The index finger of a hand exoskeleton is held by this piece, on the segment behind a middle joint 21 mm broad that it has to pass. Taking the axis of the 6 mm pin that it tilts on as datum, it runs between two links whose inner faces are at most 22.6 mm apart and whose round ends are 9.6 mm across; the finger lies below the pin, square to it. An optional claw hangs on a parallel pin that needs a 5.5 mm hole, 10.4 mm ahead. The finger may press with 10 N, against the skin everything must be smooth, and 20 are made in a year.

The joint is 21 mm broad, so the loop's bore is 22 mm. It is 12 mm long with a 2 mm wall and chamfered edges. A 10 N press bends it by about 10 × 12 / π = 38 N mm, which on a 12 by 2 mm section is 5 MPa.

I print it in ABS with the finger's bore upright, so that the beads run round the loop and carry that bending. The pin's bore is then drilled to 6.4 mm in a jig.

The bore's top lies 5.8 mm below the pin's axis, which leaves 2.6 mm of plastic under the pin. A 14 mm saddle joins the loop to the head. The head is 19 mm wide, but 9 mm collars carry it out to 22.1 mm, so only they rub on the links, with 0.5 mm of float. The head runs forward to a rounded beak round the claw's hole.

CAD program (build123d, mm):

```python
"""Index ring."""

import math
from build123d import *

PLAY = 0.4  # on the diameter of each pivot
END_FLOAT = 0.5  # along each pivot, with its screws tight
LEAD_IN = 0.3
LINK_T = 3.6
CUBE = 18
SPACER_T = 1.8
STUB_END = CUBE / 2 + SPACER_T + LINK_T + END_FLOAT  # half the pin's length; a tight screw in its end leaves the link free
PIN_D = 6
PIN_HOLE = PIN_D + PLAY
PIN_LENGTH = 2 * STUB_END
HEAD_R, BEAK_R, CROWN_R, HEAD_WAIST, HEAD_EDGE_R = 5.8, 4.8, 16, 0.8, 0.8
CLAW_HOLE = 5.5  # takes the pin of an optional claw
THRUST_D, THRUST_WIDTH = 9, PIN_LENGTH - 2 * LINK_T - END_FLOAT  # collars that the links run on
LOOP_WALL, LOOP_LENGTH, LOOP_CHAMFER = 2, 12, 0.5
SADDLE_WIDTH, SADDLE_DROP = 14, 1.5  # where the loop meets the head, below the pin
FINGER_BORES = {"index": 22, "middle": 22, "ring": 21, "little": 19.5, "thumb": 24}
HEADS = {"index": (10.4, 19), "middle": (10.4, 18.6), "ring": (10.6, 19.6), "little": (12.6, 20.6), "thumb": (10.6, 20.6)}
UP, DOWN, RIGHT, LEFT = STUBS = [Rot(0, angle, 0) for angle in (0, 180, 90, -90)]


def lead_in(distance, bore, *sides):
    """Chamfers the mouths of a bore through the origin, which face these sides at a distance from it."""
    mouth = Cone(bore / 2 - LEAD_IN, bore / 2 + 2 * LEAD_IN, 3 * LEAD_IN, mode=Mode.PRIVATE)
    for side in sides:
        add(side * Pos(0, 0, distance - LEAD_IN / 2) * mouth, mode=Mode.SUBTRACT)


def head_section(reach, x, inset):
    """The side outline of a ring's head: round about the pin, a beak about the claw hole, and an arched crown."""
    rear, beak, crown = HEAD_R - inset, BEAK_R - inset, CROWN_R - inset
    along = (reach**2 + (crown - rear) ** 2 - (crown - beak) ** 2) / (2 * reach)
    centre, tip = Vector(along, -math.sqrt((crown - rear) ** 2 - along**2)), Vector(reach, 0)
    back, front = centre.normalized() * -rear, tip + (tip - centre).normalized() * beak
    down = Vector(0, -1).rotate(Axis.Z, math.degrees(math.asin((rear - beak) / reach)))
    with BuildSketch(Plane.YZ.offset(x)) as outline:
        with BuildLine():
            RadiusArc(back, front, crown)
            ThreePointArc(front, (reach + beak, 0), tip + down * beak)
            Line(tip + down * beak, down * rear)
            ThreePointArc(down * rear, (-rear, 0), back)
        make_face()
    return outline.sketch.face()


digit = "index"

bore, (reach, width) = FINGER_BORES[digit], HEADS[digit]
outer = bore / 2 + LOOP_WALL
corner = Vector(SADDLE_WIDTH / 2, bore / 2 + HEAD_R - SADDLE_DROP)
foot = (corner.normalized() * outer).rotate(Axis.Z, -math.degrees(math.acos(outer / corner.length)))
sections = [head_section(reach, side * width / 2, 0 if side else HEAD_WAIST) for side in (-1, 0, 1)]
with BuildPart() as ring:
    with BuildSketch(Plane(origin=(0, -HEAD_R, -HEAD_R - bore / 2), x_dir=(1, 0, 0), z_dir=(0, -1, 0))):
        with BuildLine():
            Polyline(foot, corner, (-corner.X, corner.Y), (-foot.X, foot.Y))
            ThreePointArc(foot, (0, -outer), (-foot.X, foot.Y))
        make_face()
        Circle(bore / 2, mode=Mode.SUBTRACT)
    extrude(amount=-LOOP_LENGTH)
    chamfer(ring.faces().filter_by(Axis.Y).edges(), LOOP_CHAMFER)
    loft(sections)
    fillet(ring.faces().filter_by(Axis.X).edges(), HEAD_EDGE_R)
    with BuildSketch(Plane.YZ):
        Circle(THRUST_D / 2)
    extrude(amount=THRUST_WIDTH / 2, both=True)
    with BuildSketch(Plane.YZ):
        Circle(PIN_HOLE / 2)
        with Locations((reach, 0)):
            Circle(CLAW_HOLE / 2)
    extrude(amount=THRUST_WIDTH, both=True, mode=Mode.SUBTRACT)
    lead_in(THRUST_WIDTH / 2, PIN_HOLE, RIGHT, LEFT)

result = ring.part
```
